Clamp two stacked ball bearings in their housing, and carry a rubber stop on top. That is this piece's whole job in a lift stage. Datum: screw axis, at the top of the bearings' outer rings, z up, mm.

- Outer rings: 22 outside, in a bore of the same size. The inner rings, 12.5 outside, turn and must stay free.
- Housing: 38 across, top face at z 1.4, four M2.5 threads on a 30 circle, first at 45°.
- A 12 mm screw turns through the middle.
- Rubber ring, 38 by 18, is glued on at z 6 and needs a flat seat.
- A hard stop presses on the rubber with 3.2 kN.
- Made 200 times a year.

Every face here is round about one axis, so the cap is turned from 6061 and drilled in a jig.

A spigot 2 mm high enters the bearing bore with 0.04 mm of play and lands on the outer rings. The flange above it is 4 mm thick, which brings the rubber's seat to z 6. Because the housing ends at z 1.4, a gap of 0.6 mm stays under the flange, and the screws' whole pull goes into the rings.

The 15 mm bore leaves 1.25 mm round the inner rings and 1.5 mm round the screw.

At a hard stop the spigot carries the load on top of the screws' pull. Tightened to 0.5 N m, each M2.5 screw pulls with about 0.5 / (0.2 × 0.0025) = 1,000 N, and the four with 4,000 N. Inside its chamfers 167 mm² remain, so the pressure is at most about (3,200 + 4,000) / 167 = 43 MPa, which is low for this alloy. The four M2.5 screws are countersunk, so the rubber lies flat over them.

CAD program (OpenSCAD, mm):

```openscad
// Bearing cap. Here z = 0 is the flange's underside, 2 mm above the top of the outer rings.

$fn = 96;

SUNK_CLEAR = 2.9;  // ISO 273, for M2.5
SUNK_HEAD = 5.6;
EDGE = 0.3;
THRUST_D = 22;
BARREL_D = 38;
CAP_T = 4;
CAP_SPIGOT = 2;
CAP_BORE = 15;
CAP_PCD = 30;
SLIP = 0.04;  // off a pilot's diameter
eps = 0.01;

module bolt_circle(diameter, first = 45) {
    for (k = [0:3])
        rotate(first + 90 * k)
            translate([diameter / 2, 0, 0])
                children();
}

// Plain hole down from z = 0, countersunk at 90 degrees to the diameter of the mouth.
module drilled(d, depth, mouth) {
    sink = (mouth - d) / 2;
    translate([0, 0, -depth - eps])
        cylinder(d = d, h = depth + 2 * eps);
    translate([0, 0, -sink - eps])
        cylinder(r1 = d / 2 - eps, r2 = mouth / 2 + eps, h = sink + 2 * eps);
}

spigot = (THRUST_D - SLIP) / 2;

module section() {
    polygon([
        [CAP_BORE / 2, -CAP_SPIGOT + EDGE],
        [CAP_BORE / 2 + EDGE, -CAP_SPIGOT],
        [spigot - EDGE, -CAP_SPIGOT],
        [spigot, -CAP_SPIGOT + EDGE],
        [spigot, 0],
        [BARREL_D / 2, 0],
        [BARREL_D / 2, CAP_T - EDGE],
        [BARREL_D / 2 - EDGE, CAP_T],
        [CAP_BORE / 2 + EDGE, CAP_T],
        [CAP_BORE / 2, CAP_T - EDGE]
    ]);
}

module cap() {
    difference() {
        rotate_extrude() section();
        translate([0, 0, CAP_T])
            bolt_circle(CAP_PCD)
                drilled(SUNK_CLEAR, CAP_T, SUNK_HEAD);
    }
}

cap();
```
